Please design the seal between a humidifier's end cap and its tube sheet. Both have flat faces, 236 mm wide and 197 mm high, with 14 mm corners. Positions are from the lower left corner.

- Two fibre cartridges end flush with the sheet, each sealed in it by a ring of its own. Each is 96 × 104 mm with 6 mm corners, centred at (66, 83) and (170, 83). Fresh air enters their ends; keep them from rattling.
- Exhaust passes at (136, 163) through 33 mm and at (204, 163) through 31 mm.
- Twelve M5 screws, mirrored about both centre lines: (9, 9), (62, 6) and (6, 66).
- Each cap's face has one pocket for the fresh air, 15 mm deep with 10 mm corners. It spans both cartridges, from 21 to 215 mm across and 34 to 132 mm up, and rises to 179 mm between 21 and 69 mm across.

Fresh air and exhaust differ by up to 1 bar and must not mix. Both are moist, at up to about 95 °C. The same piece should serve the front and rear caps, so we need 600 a year.

One flat sheet can seal the cap's whole joint, since every face lies in one plane. I use EPDM, which stands hot, moist air, in 1 mm thickness. The caps are drawn down until it is squeezed to 0.8 mm, a fifth.

The outline follows the caps. A single window follows the outline of their pocket, so no rubber lies where the caps can't press it. A lip of 3 mm lies on the cartridges' ends and cushions them. It holds each cartridge along its outer side, its bottom and at least 45 mm of its top.

A window for each cartridge would leave 14 mm of rubber between the two. The caps would not press that strip, because their pocket runs across it. It would hang loose in the fresh air over 98 mm, and could flutter and tear. So could the flap of 48 × 47 mm above the left window, where the pocket rises.

The exhaust holes match their passages at 33 and 31 mm, so no edge hangs in the flow. Twelve holes of 5.5 mm clear the screws. Where a cap has no exhaust port, the holes simply face blank metal, so one part fits both ends. A steel-rule die cuts outline, window and holes from the roll in one stroke.

The model, in OpenSCAD:

```openscad
// Humidifier gasket. Seals the cap, and cushions the cartridges' potted ends.
// Its lower left corner, from which the brief measures, lies at (-90, 41).

$fn = 96;

RAIL_H = 30;
DECK_Z = RAIL_H + 5;
MIXER_X = 46;
EXHAUST_Z = 204;
GASKET_T = 1;
HUMIDIFIER_X = [-90, 146];
HUMIDIFIER_Z = [DECK_Z + 6, 238];
HUMIDIFIER_R = 14;
WET_X = 114;
DRY_X = -45;
AIR_Z = 200;

function about(middle, size) = [middle - size / 2, middle + size / 2];
function inset(span, by) = [span[0] + by, span[1] - by];

CLEARANCE_M5 = 5.5;
CAP_HOLES = [
    for (by = [[9, 9], [62, 6], [6, 66]])
        for (x = inset(HUMIDIFIER_X, by[0]), z = inset(HUMIDIFIER_Z, by[1])) [x, z]
];
THROTTLE_BORE = 33;
WET_PORTS = [[WET_X, 31], [MIXER_X, THROTTLE_BORE]];  // x, diameter
CARTRIDGE_Z = [72, 176];
GASKET_LAP = 3;
CAP_POCKETS = [  // spans in x and z; together they are the one pocket in each cap's face
    [inset(HUMIDIFIER_X, 21), inset(CARTRIDGE_Z, GASKET_LAP)],
    [about(DRY_X, 48), [150, AIR_Z + 20]]
];
CAP_POCKET_R = 10;

// A rectangle over two spans, with rounded corners.
module oblong(us, vs, r) {
    offset(r = r) offset(delta = -r)
        translate([us[0], vs[0]])
            square([us[1] - us[0], vs[1] - vs[0]]);
}

// The outline with one window, which follows the caps' pocket, and the exhaust's ports, lying flat.
module humidifier_flange() {
    difference() {
        oblong(HUMIDIFIER_X, HUMIDIFIER_Z, HUMIDIFIER_R);
        for (pocket = CAP_POCKETS)
            oblong(pocket[0], pocket[1], CAP_POCKET_R);
        for (port = WET_PORTS)
            translate([port[0], EXHAUST_Z]) circle(d = port[1]);
    }
}

linear_extrude(GASKET_T)
    difference() {
        humidifier_flange();
        for (p = CAP_HOLES)
            translate(p) circle(d = CLEARANCE_M5);
    }
```
